Please close the tail of a two-deck battle robot. The part keeps two upright clips from sliding off the decks backwards, and shields the power switch while leaving it in reach of a finger.

Datum: midway between the decks, on the centre line, at their rear edges.

- Decks: 106 mm wide, 2.5 mm thick, outer faces 16.5 mm above and below.
- Clips: at 33.2 mm left and right. Each has two tabs 7 mm high and 2.5 mm thick, centred 7 mm above and below, standing 2.5 mm out behind.
- Lower deck: takes an M2 screw from behind at 42 mm left and right, 15.25 mm below the datum.
- Switch knob: 8 mm below, on the centre line. It is 3.8 wide, slides 2.2 mm sideways and ends 2.45 mm behind the decks.

An opponent's bar sweeps from 1.75 mm below the datum upwards. Stay within 25 mm below it, for floor clearance. Tail knocks reach 10 N. Yearly need: 20,000.

A flat shield with slots suits laser-cut 2.5 mm plywood. At that thickness the clips' tabs end flush, and the switch knob stays 0.05 mm inside the outer face, so a knock from behind meets wood first.

The outline follows the decks, 106 x 33 mm with 2 mm corners. Four slots, 2.5 x 6.92 mm, grip the tabs by 0.08 mm, so the panel locates itself before the screws go in.

The screws sit only 1.25 mm above the lower deck's underside. In a straight lower edge, their 2.2 mm holes would leave 0.15 mm of wood. Round lugs of 4 mm radius drop below the edge there and leave 2.9 mm. They end 19.25 mm below the datum, inside the 25 allowed.

The finger window is 28 x 10 mm, centred on the knob. Its top edge is 3 mm below the datum, under the sweep of an opponent's bar.

CAD program (FreeCAD, mm):

```python
"""Rear panel. Screwed to the lower deck's edge, it shuts the clips in and guards the switch."""

import FreeCAD as App
import Part
from FreeCAD import Vector

PLY = 2.5  # set, with the kerf, to each batch of sheet as measured
GRIP = 0.08  # interference in plywood
CLEAR_D = 2.2
LOWER_Z, DECK_GAP = 16.5, 28
FLOOR_Z = LOWER_Z + PLY
MID_Z = FLOOR_Z + DECK_GAP / 2
DECK_W = 106
CORNER_R = 2
WALL_Y = 33.2
CLIP_TAB = 7
CLIP_TAB_PITCH = 14
PANEL_WINDOW_W, PANEL_WINDOW_H, SWITCH_Z = 28, 10, 25  # the window lies below the blade of an opponent
PANEL_SCREW_Y = 42
PANEL_LUG_R = 4


def plate(width, height, x=0, y=0):
    """A piece of sheet centred on x, y."""
    return Part.makeBox(width, height, PLY, Vector(x - width / 2, y - height / 2, 0))


def rounded_plate(width, height, x=0, y=0):
    """The same with rounded corners."""
    box = plate(width, height, x, y)
    corners = [e for e in box.Edges if abs(e.CenterOfMass.z - PLY / 2) < 1e-6]
    return box.makeFillet(CORNER_R, corners)


screws = [Vector(x, -(DECK_GAP + PLY) / 2, 0) for x in (-PANEL_SCREW_Y, PANEL_SCREW_Y)]

panel = rounded_plate(DECK_W, DECK_GAP + 2 * PLY)
panel = panel.multiFuse([Part.makeCylinder(PANEL_LUG_R, PLY, p) for p in screws]).removeSplitter()

cuts = [Part.makeCylinder(CLEAR_D / 2, PLY, p) for p in screws]
for x in (-WALL_Y, WALL_Y):
    for y in (-CLIP_TAB_PITCH / 2, CLIP_TAB_PITCH / 2):
        cuts.append(plate(PLY, CLIP_TAB - GRIP, x, y))
cuts.append(rounded_plate(PANEL_WINDOW_W, PANEL_WINDOW_H, 0, SWITCH_Z - MID_Z))
panel = panel.cut(cuts)

result = panel
Part.show(result)
```
